Design the fixed foot of a palletizing robot, 400 a year. Datum: swing axis, floor plate top at z = 0, y to the rear; mm.

- Floor plate: M20 at x ±250, y ±272.5 and ±352.5; 12 dowels at (-250, -312.5) and (250, 312.5).
- Swing reducer: seats at z 170; spigot 370 x 30, flange 440, 16 M12 on 410 from 11.25°. Its 16 drain pipe leaves along -x at z 182.
- Turning rim above: radius 303, underside z 265; its zero mark is on the +x side.
- Sliding crash stop, 84 x 39.6 x 39.7, top at z 247, moves ±53 along x at y 349. Beyond each end lie an 8 disc and an 88 long, 39.8 wide sleeve, pushing with 108 kN. Keeper screws: M10 at x ±20, ±60, ±100, ±155, y 349 ±30.5.
- Connector panel 300 x 160 at y 404, centre z 122; M6 on 282 x 142.
- Cable clamp: hangs from z 135, M6 at (±42, 225).

The arm tilts it with 25 kN m. Provide for lifting.

The foot has to pass 25 kN m to the floor, leave its middle open for cables, and survive a 108 kN blow at the rear. A hollow drum does the first two, and sand casting forms it with its boxes and stop pad in one piece.

The drum is 600 mm across with an 18 mm wall, which thins to 15 mm at the top, and ends at z 258, 7 mm under the turning rim. Inside, a 35 mm shelf takes the reducer's spigot and its sixteen threads. The foot is 30 mm thick and stands on four 5 mm pads, so only those are milled underneath.

The stop lies in a trough 382 mm long: 84 plus twice 53, 8 and 88. Its ends widen to 54 mm, so the sleeves stand on flat wall and not in the corner radii. The end walls are 21 mm thick. I estimate up to 320 MPa in their corners in a crash, too much for grey iron, so the casting is ductile iron. That figure needs a test.

Four M20 threads in the foot take eyebolts.

The model, in CadQuery:

```python
"""Base."""

import math
import cadquery as cq


def ring(d, count, start=0):
    """Places evenly round a circle."""
    angles = [math.radians(start + 360 * k / count) for k in range(count)]
    return [(d / 2 * math.cos(a), d / 2 * math.sin(a)) for a in angles]


def corners(w, h, x=0, y=0):
    return [(x + i * w / 2, y + j * h / 2) for i, j in ((-1, -1), (1, -1), (1, 1), (-1, 1))]


DRAFT = 1.5
PITCH = {6: 1, 10: 1.5, 12: 1.75}
CLEAR = {20: 24}
MARK_D, MARK_DEEP = 4, 2  # zero marks: a dimple on each side of a joint; they line up at the axis' zero
FOOT_W, FOOT_L, FOOT_T, SOLE_H = 610, 810, 35, 5
FOOT_PADS, FOOT_PAD_W, FOOT_PAD_L = corners(500, 625), 80, 150
FOOT_BOLTS, FOOT_DOWELS = [(x, y + side * 40) for x, y in FOOT_PADS for side in (-1, 1)], FOOT_PADS[::2]
FOOT_EYES = [(side * x, y) for side in (-1, 1) for x, y in ((188, -370), (278, 216))]  # M20 threads for DIN 580 eyebolts, with room for their 72 rings to turn
BASE_R, BASE_TOP, BASE_WALL, BASE_SHELF = 300, 258, 18, 35
BOX_W, BOX_END, BOX_TOP = 230, 400, 215
REAR_BOX_W = 324
SEAT_Z = 170
SWING_SEAT = cq.Plane.XY((0, 0, SEAT_Z))
PANEL = cq.Plane((0, BOX_END + 4, 122), (-1, 0, 0), (0, 1, 0))
PANEL_W = 300
PANEL_H = 160
PANEL_BOLTS = corners(PANEL_W - 18, PANEL_H - 18)
BASE_CLAMP, CLAMP_BOLTS = cq.Plane((0, 225, SEAT_Z - BASE_SHELF), (1, 0, 0), (0, 0, -1)), [(-42, 0), (42, 0)]
STOP_Y, STOP_Z, STOP_PAD_W, STOP_PAD_L = 349, 247, 424, 82
STOP_PAD = cq.Plane.XY((0, STOP_Y, STOP_Z))
STOP_L, STOP_W, STOP_T, STOP_SLIDE, STOP_BUFFER_T = 84, 40, 40, 53, 8  # the stop slides between two buffers, so that the turret passes 180 either way
CRUSH_LEN = 88
TROUGH_L, TROUGH_R = STOP_L + 2 * (STOP_SLIDE + STOP_BUFFER_T + CRUSH_LEN), 7
RELIEF_L, RELIEF_W = STOP_W + 2 * TROUGH_R, 16  # the trough widens at its ends, so that the sleeves stand on flat walls
KEEPER_BOLTS = [(side * x, y) for side in (-1, 1) for x in (20, 60, 100, 155) for y in (-30.5, 30.5)]
SWING_SPIGOT_D = 370
SWING_CASE_BOLTS = ring(410, 16, 11.25)
DRAIN_UP = 12
DRAIN_D = 16


def turned(profile):
    """Revolves (radius, height) corners about the Z axis."""
    return cq.Workplane("XZ").polyline(profile).close().revolve(360, (0, 0, 0), (0, 1, 0))


def block(at, w, h, height, r, taper=0):
    """A rectangle with rounded corners, extruded from the plane."""
    profile = cq.Sketch().rect(w, h).vertices().fillet(r)
    return cq.Workplane(at).placeSketch(profile).extrude(height, taper=taper)


def placed(tool, at, spots):
    """Copies of a solid at points of a plane."""
    shape = tool.val()
    return cq.Workplane(at).pushPoints(spots).eachpoint(lambda loc: shape.moved(loc), useLocalCoordinates=True)


def drill_point(d):
    return d / 2 / math.tan(math.radians(59))


def tapped(at, spots, d, depth):
    """Blind threaded holes, with the core drilled deeper than the thread."""
    r, core, deep = d / 2, (d - PITCH[d]) / 2, depth + 3 * PITCH[d]
    tool = turned([(0, 0), (r, 0), (r, -depth), (core, -depth), (core, -deep), (0, -deep - drill_point(2 * core))])
    return placed(tool, at, spots)


def drilled(z, spots, d, depth):
    """Plain holes downward from a height."""
    return cq.Workplane("XY", origin=(0, 0, z)).pushPoints(spots).circle(d / 2).extrude(-depth)


def base_skin():
    sole = cq.Plane.XY((0, 0, SOLE_H))
    skin = block(sole, FOOT_W, FOOT_L, FOOT_T - SOLE_H, 50, DRAFT)
    for x, y in FOOT_PADS:
        under = cq.Plane((x, y, SOLE_H), (1, 0, 0), (0, 0, -1))
        skin = skin.union(block(under, FOOT_PAD_W, FOOT_PAD_L, SOLE_H, 30, 10))
    drum = turned([(0, SOLE_H), (BASE_R, SOLE_H), (BASE_R - 6, BASE_TOP), (0, BASE_TOP)])
    skin = skin.union(drum.faces(">Z").edges().fillet(5))
    for side, width in ((-1, BOX_W + 10), (1, REAR_BOX_W)):
        at = cq.Plane.XY((0, side * BOX_END / 2, SOLE_H))
        skin = skin.union(block(at, width, BOX_END, BOX_TOP - SOLE_H, 16, DRAFT))
    skin = (
        skin.edges()
        .filter(lambda e: abs(e.Center().z - BOX_TOP) < 0.01 and math.hypot(e.Center().x, e.Center().y) > BASE_R + 5)
        .fillet(5)
    )
    panel = (
        cq.Workplane(PANEL)
        .polyline([(-PANEL_W / 2 - 10, -105), (PANEL_W / 2 + 10, -105), (PANEL_W / 2 + 4, PANEL_H / 2), (-PANEL_W / 2 - 4, PANEL_H / 2)])
        .close()
        .extrude(-25)
        .edges("|Y and >Z")
        .fillet(6)
    )
    skin = skin.union(panel)
    rise = STOP_Z - SOLE_H
    spread = 2 * rise * math.tan(math.radians(DRAFT))
    skin = skin.union(block(cq.Plane.XY((0, STOP_Y, SOLE_H)), STOP_PAD_W + spread, STOP_PAD_L + spread, rise, 16, DRAFT))
    boss = turned([(0, -4), (28, -4), (22, 3), (0, 3)])
    skin = skin.union(placed(boss, cq.Plane.XY((0, 0, FOOT_T)), FOOT_BOLTS))
    recess = turned([(0, SEAT_Z), (226, SEAT_Z), (232, SEAT_Z - 6), (BASE_R - BASE_WALL - 8, SEAT_Z - 6), (BASE_R - BASE_WALL - 3, BASE_TOP), (0, BASE_TOP)])
    return skin.cut(recess.edges(cq.selectors.RadiusNthSelector(2)).fillet(10))


def base_cores():
    roof, bore = SEAT_Z - BASE_SHELF, SWING_SPIGOT_D / 2 - 3
    drum = turned([(0, -40), (BASE_R - BASE_WALL - 3, -40), (BASE_R - BASE_WALL, SOLE_H), (BASE_R - BASE_WALL - 4, roof), (bore, roof), (bore - 1, roof + 70), (0, roof + 70)])
    return [
        drum.edges(cq.selectors.RadiusNthSelector(2)).fillet(15),
        block(cq.Plane((0, BOX_END + 54, 122), (-1, 0, 0), (0, 1, 0)), PANEL_W - 40, PANEL_H - 20, -150, 12),
        block(cq.Plane.XY((0, STOP_Y, FOOT_T + 5)), STOP_PAD_W - 2 * BASE_WALL, STOP_PAD_L - 2 * BASE_WALL, 140, 12),  # the swing stop's stand is hollow
        block(cq.Plane((0, -BOX_END + 24, 85), (-1, 0, 0), (0, 1, 0)), BOX_W - 64, 80, 2 * BOX_END - 50, 12),
        block(cq.Plane((0, -BOX_END + 22, 122), (-1, 0, 0), (0, 1, 0)), BOX_W - 54, PANEL_H - 20, 74, 12),
    ]


base = base_skin()
for core in base_cores():
    base = base.cut(core)

base = base.cut(block(STOP_PAD, TROUGH_L, STOP_W, -STOP_T, TROUGH_R))
for side in (1, -1):
    relief = cq.Plane.XY((side * (TROUGH_L - RELIEF_W) / 2, STOP_Y, STOP_Z))
    base = base.cut(block(relief, RELIEF_W, RELIEF_L, -STOP_T, TROUGH_R))

# the spigot's seat, with a lead-in at its mouth
spigot_r, seat_floor = SWING_SPIGOT_D / 2, SEAT_Z - BASE_SHELF - 1
seat = turned([(0, SEAT_Z), (spigot_r + 1, SEAT_Z), (spigot_r, SEAT_Z - 1), (spigot_r, seat_floor), (0, seat_floor)])

zero_mark = (
    cq.Workplane("XZ", origin=(BASE_R - 5.5, 0, BASE_TOP - 12))
    .polyline([(0, 0), (0, MARK_D / 2), (-MARK_DEEP, MARK_D / 2), (-MARK_DEEP - drill_point(MARK_D), 0)])
    .close()
    .revolve(360, (0, 0, 0), (1, 0, 0))
)
drain = cq.Workplane("YZ", origin=(-BASE_R, 0, SEAT_Z + DRAIN_UP)).circle((DRAIN_D + 2) / 2).extrude(30)

result = (
    base.cut(seat)
    .cut(tapped(SWING_SEAT, SWING_CASE_BOLTS, 12, 24))
    .cut(drilled(FOOT_T + 3, FOOT_BOLTS, CLEAR[20], FOOT_T + 3))
    .cut(zero_mark)
    .cut(tapped(PANEL, PANEL_BOLTS, 6, 13))
    .cut(tapped(BASE_CLAMP, CLAMP_BOLTS, 6, 12))
    .cut(tapped(STOP_PAD, KEEPER_BOLTS, 10, 23))
    .cut(drain)
    .cut(drilled(FOOT_T, FOOT_DOWELS, 12, FOOT_T))
    .cut(drilled(FOOT_T, FOOT_EYES, 20, FOOT_T - SOLE_H))
)
```
